This half of a hinge is fixed to a cabinet's door and also stops the door's swing. Two hinges carry a 6 kg door. Datum: the pin's axis, at the hinge's middle.

- Pin 5 mm, in two flanged plastic bushes 9 mm in outside diameter and 10 mm long, one from each end.
- The body's two knuckles, 10.4 mm across, leave 33.2 mm between them and reach out to ±33 mm. Bush flanges take 1 mm at each end.
- Pin head and clip, up to 9 mm across, sit just beyond them.
- Door shut: the door's sheet is 10.3 mm in front of the axis, its edge fold 7 mm to the side, and the body 13 mm behind. The door's gasket, stuck to its sheet, begins 7.8 mm to the other side.
- At 120° the leaf must land on a body plate that leans 8° and whose face passes 2.7 mm from the axis. The plate reaches ±65 mm along the pin.
- Stop load: 20 N at the door's edge, 592 mm away, shared by both hinges.
- Outdoors. 3,000 a year.

The leaf is an angle of 2.5 mm S235, welded into the corner between the door's sheet and its edge fold. It is 200 mm long, so the thin door is loaded over a length and not at one spot. Its foot is 11.5 mm wide and ends 3.3 mm short of the gasket, so that this edge is welded too. A 14 mm foot would end only 0.8 mm short, which leaves no room for that weld, and outdoors water would creep into the open lap and rust it.

In the middle a 30 mm knuckle is curled to a 9.2 mm bore for the bushes. With their two flanges it fills 32 mm of the 33.2 mm gap. Paint takes about 0.2 mm from the bore, which leaves 9 mm; curled to 9 mm, it would end at 8.8 mm and the 9 mm bushes would not go in. The leg must stay within 7 mm of the datum, where the door's edge fold is, so the wider bore's middle lies 0.1 mm to the other side, and the door hangs 0.1 mm further towards its hinged edge. Notches on both sides let the body's knuckles, the pin's head and the clip pass.

Beyond the notches the angle's leg runs on as two tails, 10.1 mm past the axis. That length makes them meet the leaning plate at 120°, and still leaves 2.9 mm to the body when shut, but only 0.6 mm at about 35°, where their outer corners swing past it. The contact is only 11 mm from the axis, so 20 N at the door's edge becomes about 540 N per hinge. It is a light stop and needs testing.

Laser cutting, a brake bend and curling make it; it is tumbled, then painted with the door.

The model, in FreeCAD:

```python
"""Door leaf. Origin on the pin's axis. It is welded to the door's skin and return, and the pin's head passes beside it."""

import FreeCAD as App
import Part
from FreeCAD import Vector
from math import cos, radians, sin

T = 1.2  # skins, bent to an inside radius of one thickness
DOOR_DEPTH, DOOR_GAP = 19, 5.5
DOOR_Y = -DOOR_GAP - DOOR_DEPTH
SKIN_Y = DOOR_Y + T
LEAF_T = 2.5
PIN_D = 5
PIN_PLAY = 0.4
CURL = 290
HINGE_L = 66
KNUCKLE_L = 30
END_PLAY = 0.6
SWING = 120
BUSH_D = 9
COAT = 0.2  # what paint takes from the bore
PIN_Y = -13
KNUCKLE_R = (PIN_D + PIN_PLAY) / 2 + LEAF_T
LEAF_L, LEAF_FOOT = 200, 11.5  # the door leaf spreads its load along the door's corner; its foot leaves room for a weld beside the gasket
STOP_LEAN = 8
TAIL = (BUSH_D / 2 * sin(radians(SWING + STOP_LEAN)) + KNUCKLE_R - LEAF_T) / -cos(radians(SWING + STOP_LEAN))


def section(t, start, corner, end):
    """Bent sheet of thickness t, about its centre line."""
    points = [
        Vector(start[0], corner[1] - t / 2, 0),
        Vector(corner[0] + t / 2, corner[1] - t / 2, 0),
        Vector(corner[0] + t / 2, end[1], 0),
        Vector(corner[0] - t / 2, end[1], 0),
        Vector(corner[0] - t / 2, corner[1] + t / 2, 0),
        Vector(start[0], corner[1] + t / 2, 0),
    ]
    return Part.Face(Part.makePolygon(points + points[:1]))


def upright_edges(shape, x, y):
    """The edges along z through (x, y)."""
    return [
        e for e in shape.Edges
        if all(abs(v.X - x) < 1e-4 and abs(v.Y - y) < 1e-4 for v in e.Vertexes)
    ]


def knuckle(radius):
    """The curl about its centre line, anticlockwise from the x axis."""
    base, axis = Vector(0, 0, -KNUCKLE_L / 2), Vector(0, 0, 1)
    outside = Part.makeCylinder(radius + LEAF_T / 2, KNUCKLE_L, base, axis, CURL)
    return outside.cut(Part.makeCylinder(radius - LEAF_T / 2, KNUCKLE_L, base, axis))


x, y, notch = (BUSH_D + LEAF_T) / 2, SKIN_Y + LEAF_T / 2 - PIN_Y, (HINGE_L - KNUCKLE_L) / 2 + LEAF_T
leaf = section(LEAF_T, (x + LEAF_T / 2 - LEAF_FOOT, y), (x, y), (x, TAIL))
leaf = leaf.translated(Vector(0, 0, -LEAF_L / 2)).extrude(Vector(0, 0, LEAF_L))
leaf = leaf.makeFillet(2 * LEAF_T, upright_edges(leaf, x + LEAF_T / 2, y - LEAF_T / 2))
leaf = leaf.makeFillet(LEAF_T, upright_edges(leaf, x - LEAF_T / 2, y + LEAF_T / 2))

window = Part.makeBox(2 * x, TAIL, KNUCKLE_L + 2 * notch, Vector(0, 0, -KNUCKLE_L / 2 - notch))

notches = []  # for the body leaf's knuckles
for z in (-KNUCKLE_L / 2 - notch, KNUCKLE_L / 2):
    box = Part.makeBox(2 * x, BUSH_D + END_PLAY, notch, Vector(0, -(BUSH_D + END_PLAY) / 2, z))
    along_x = [e for e in box.Edges if abs(e.Vertexes[0].X - e.Vertexes[1].X) > x]
    notches.append(box.makeFillet(LEAF_T / 2, along_x))

# the curl is wider by the paint, and shifted to run on from the leg
curl = knuckle(x + COAT / 2).translated(Vector(-COAT / 2, 0, 0))
result = leaf.cut(window).cut(notches[0]).cut(notches[1]).fuse(curl).removeSplitter()
Part.show(result)
```
